Four small blocks tie a boat's battery tray to two upright plywood frames. Datum: the middle of the block's top face, which is level with the frame's top edge.
- Frame: 3 mm plywood, its face 4.76 mm to one side of the datum. Two M4 x 12 screws with 0.8 mm washers come through it, 10 mm to each side of the middle and 7.5 mm down.
- Tray: 1.2 mm sheet lying on top, held by one upright M4 x 10 screw at the datum. It is taken out for service, so this thread is used again and again.
- Load: a 6.5 kg battery at 5 g, shared by four blocks, 80 N each in any direction.
- Damp, at times salty air; all screws are stainless steel. 600 a year.

The repeated use of the upright screw decides the material: a thread in plywood or plastic would wear, and one in aluminium lasts if the screws go in with insulating paste. Without it, stainless steel corrodes the bare aluminium in salty air, and the screw can seize. Flat bar of 9.525 x 12.7 mm is a stock size, so the block is only sawn to 30 mm, then drilled and tapped in a jig.

The bar's 9.525 mm width puts the upright hole exactly in its middle when one side lies on the frame. The tray screw reaches 8.8 mm into the block and the cross screws 8.2 mm, two diameters of thread each.

The cross holes are 10 mm from the upright one, which leaves 6 mm of metal between the threads, so all three can go right through. Two screws in the frame also stop the block from turning. The load acts at the block's top, 7.5 mm above them, so each takes 80 / 2 = 40 N directly and up to 80 × 7.5 / 20 = 30 N from the turning. Together that presses on the plywood with at most 70 / (4 × 3) = 5.8 MPa.

The model, in CadQuery:

```python
"""Cleat."""

import cadquery as cq

CLEAT = (30, 9.525, 12.7)
CLEAT_SCREWS = ((10, -7.5), (-10, -7.5))
THREAD = 4


def make_cleat():
    """It is bolted through a stringer, and the tray is screwed down on it."""
    return (
        cq.Workplane("XY", origin=(0, 0, -CLEAT[2]))
        .box(*CLEAT, centered=(True, True, False))
        .faces(">Z").workplane(origin=(0, 0, 0))
        .hole(THREAD)
        .faces("<Y").workplane(origin=(0, 0, 0))
        .pushPoints(CLEAT_SCREWS)
        .hole(THREAD)
    )


result = make_cleat()
```
